A mower's blade bar hangs under the engine's crankshaft and needs a hub that centres and drives it. Heights are measured up from the bar's upper face.

- Crankshaft: 25 mm. An 8 mm key stands 3 mm proud, from height 3 to 37.
- Belt pulley: its 44 mm hub rests on this part at height 37.
- Bar: 8 mm thick, with a 36.2 mm centre hole and two M8 × 20 bolts, 30 mm from the axis.
- A 44 mm washer under the bar, with an M10 bolt into the crankshaft, clamps bar, hub and pulley together at 30 N m.
- Belt guard: an 82 mm hole at height 28 to 30. The guard comes off downward over this part, and grass should not get in.
- 15 N m at 3,000 rpm, with blows from stones.
- 300 a year.

At 3,000 rpm the bar must run true, so bore, face and spigot are turned in one chucking, from C45 bar. The spigot is 35.9 mm across and 7.5 mm long. That is half a millimetre less than the bar's thickness, so the washer clamps the bar and not the spigot.

A flange 78 mm across takes the two M8 bolts in threads 16 mm deep. It is 32 mm high and so fills the guard's hole with a gap of only 2 mm, yet the guard still drops over it. The last 5 mm neck down to 42 mm under the pulley's hub.

The keyway is broached right through. At 15 N m the key carries 15 / 0.0125 = 1,200 N on 34 × 3 mm, or 12 MPa. A blow ten times as hard still stays below what C45 bears. The part is blackened, which hardly changes its fits.

The model, in FreeCAD:

```python
"""Blade adapter."""

import FreeCAD as App
import Part
from FreeCAD import Vector

SIDES = (-1, 1)
SHAFT_D, KEY, KEYWAY_TO = 25, (8, 7), 15.8  # DIN 6885 8 x 7
ADAPTER, ADAPTER_FLANGE, SPIGOT, DRIVE_BOLTS = (42, 37), (78, 32), (36, 7.5), 60
DRIVE_THREAD = 16
Z = Vector(0, 0, 1)


def drill(shape, points, way, d, depth):
    return shape.cut([Part.makeCylinder(d / 2, depth, Vector(*p), way) for p in points])


def block(xs, ys, zs):
    """A box between the given bounds."""
    return Part.makeBox(xs[1] - xs[0], ys[1] - ys[0], zs[1] - zs[0], Vector(xs[0], ys[0], zs[0]))


def turned(*profile):
    """Revolves (radius, height) points about z."""
    points = [Vector(r, 0, z) for r, z in profile]
    section = Part.Face(Part.makePolygon(points + points[:1]))
    return section.revolve(Vector(0, 0, 0), Z, 360)


def keyway(shape, width, start, end, zs):
    return shape.cut(block((start, end), (-width / 2, width / 2), zs))


def adapter_profile():
    """From the spigot that centres the bar up to the pulley; the bar's face is z = 0."""
    spigot, flange, shank = SPIGOT[0] / 2 - 0.05, ADAPTER_FLANGE[0] / 2, ADAPTER[0] / 2
    return [(spigot - 0.5, -SPIGOT[1]), (spigot, 0.5 - SPIGOT[1]), (spigot, 0), (flange - 0.5, 0), (flange, 0.5), (flange, ADAPTER_FLANGE[1]),
            (shank + 2, ADAPTER_FLANGE[1]), (shank, ADAPTER_FLANGE[1] + 2), (shank, ADAPTER[1] - 0.5), (shank - 0.5, ADAPTER[1])]


part = turned((SHAFT_D / 2, -SPIGOT[1]), *adapter_profile(), (SHAFT_D / 2 + 0.5, ADAPTER[1]), (SHAFT_D / 2, ADAPTER[1] - 0.5))
part = keyway(part, KEY[0], 0, KEYWAY_TO, (-SPIGOT[1], ADAPTER[1]))
part = drill(part, [(0, s * DRIVE_BOLTS / 2, 0) for s in SIDES], Z, 8, DRIVE_THREAD)
part = drill(part, [(0, s * DRIVE_BOLTS / 2, 0) for s in SIDES], Z, 6.8, DRIVE_THREAD + 5)

result = part
Part.show(result)
```
